- Closes the right side of a coil winder's base, which houses the electrics, and carries a cooling fan.
- Datum: X from the machine's middle plane, Y rearward from the front posts' faces, Z from the floor.
- Corner posts: outer faces at X 577, front face Y 0, rear face Y 1056. M5 threads at X 537: Z 125, 358 and 590 in front, Z 125 and 590 behind.
- Table: Z 660 to 670, edge at X 577.5. It juts out past the front and ends at Y 1056.
- Upper cover: starts at Z 670, outer face X 580; the two should be flush.
- Door hinges on the rear post reach out to X 519.
- Fan, 120 square, centred at Y 808, Z 244, with M4 screws on a 105 square.
- A hanger at Y 328 rests on the lower side rail and takes the panel's weight.
- Workshop use, knocks from feet and trolleys. 150 a year.

One piece of 2 mm DC01, laser-cut, bent and painted, covers the side and both posts. At 150 a year that needs no tooling.

- **Flanges.** The sheet wraps the posts, so its five fixing screws sit on the front and rear, and none on the side. The front flange is 80 mm long. The rear one is 58 mm and ends at X 522, 3 mm short of the hinges. The side is 1062 mm long, so the flanges' inner faces are 1058 mm apart, 2 mm more than the distance over the posts. At exactly 1056 mm the panel would jam: four painted faces at about 0.08 mm already take 0.3 mm, and a welded frame varies by more. Once the panel is on, slotted shims are slid in from the flanges' free edges to fill the gap at each screw, about 1 mm. Without them the screws would draw the flanges in by 1 mm, 42 mm from the corners, and bow the side out by about 1/42 x 1060/4 = 6 mm, no longer flush with the cover.
- **Side face.** It lies at X 578 to 580: flush with the cover above, 1 mm off the posts and 0.5 mm off the table's edge.
- **Top.** The side runs up to Z 668 and hides most of the table's edge, with 2 mm left below the cover. The front flange stops at Z 659, because the table passes over it.
- **Fan.** A 115 mm opening with four 4.5 mm holes.
- **Weight.** About 1.19 x 0.56 m x 2 mm of steel is 10 kg. The hanger bears that while the screws go in, but it sits 200 mm ahead of the panel's middle. A hand must keep the rear end up, and the panel against the posts, until the first screws hold.

The part in OpenSCAD (millimetres):

```openscad
// Right side panel.

$fn = 96;
eps = 0.1;

CLEARANCE_M4 = 4.5;
CLEARANCE_M5 = 5.5;
PANEL = 2;
HALF_WIDTH = 580;
DEPTH = 1062; // 1056 over the posts, 1 at each end for shims, and two flanges
TABLE_Z = [660, 670];
TABLE_TOP = TABLE_Z[1];
POST_X = [497, 577];
SIDE_PANEL_Z = [105, 668];
PANEL_FRONT_EDGE = 500;
PANEL_REAR_EDGE = 522;
FAN_AT = [811, 244];
FAN = 120;
FAN_HOLES = 52.5;
PANEL_FRONT_SCREWS_Z = [125, 358, 590];
PANEL_REAR_SCREWS_Z = [125, 590];

// The part's origin: the middle of the panel's underside.
// Y in the sizes above counts from the panel's front face, 3 mm ahead of the front posts' faces
datum = [(PANEL_FRONT_EDGE + HALF_WIDTH) / 2, DEPTH / 2, SIDE_PANEL_Z[0]];

function mid(span) = (span[0] + span[1]) / 2;
function size(span) = span[1] - span[0];

module rounded_outline(inset, radius) {
    offset(r = radius) offset(delta = -radius)
        translate([0, inset])
            square([HALF_WIDTH - inset, DEPTH - 2 * inset]);
}

// Sheet bent at each corner to an inside radius of one thickness
module folded() {
    difference() {
        rounded_outline(0, 2 * PANEL);
        rounded_outline(PANEL, PANEL);
        translate([-1, -1])
            square([PANEL_FRONT_EDGE + 1, DEPTH + 2]);
        translate([-1, DEPTH / 2])
            square([PANEL_REAR_EDGE + 1, DEPTH / 2 + 1]);
    }
}

// Hole through the side, at [y, z]
module side_bore(d, at) {
    translate([HALF_WIDTH - PANEL - eps, at[0], at[1]])
        rotate([0, 90, 0])
            cylinder(d = d, h = PANEL + 2 * eps);
}

// Screw hole through a flange whose outer or inner face starts at y
module flange_bore(y, z) {
    translate([mid(POST_X), y - eps, z])
        rotate([-90, 0, 0])
            cylinder(d = CLEARANCE_M5, h = PANEL + 2 * eps);
}

translate(-datum)
difference() {
    translate([0, 0, SIDE_PANEL_Z[0]])
        linear_extrude(height = size(SIDE_PANEL_Z))
            folded();

    // the table passes over the front flange
    translate([0, -eps, TABLE_Z[0] - 1])
        cube([HALF_WIDTH + eps, 3 * PANEL + eps, TABLE_TOP - TABLE_Z[0] + 1]);

    side_bore(FAN - 5, FAN_AT);
    for (y = [-FAN_HOLES, FAN_HOLES], z = [-FAN_HOLES, FAN_HOLES])
        side_bore(CLEARANCE_M4, FAN_AT + [y, z]);

    for (z = PANEL_FRONT_SCREWS_Z)
        flange_bore(0, z);
    for (z = PANEL_REAR_SCREWS_Z)
        flange_bore(DEPTH - PANEL, z);
}
```
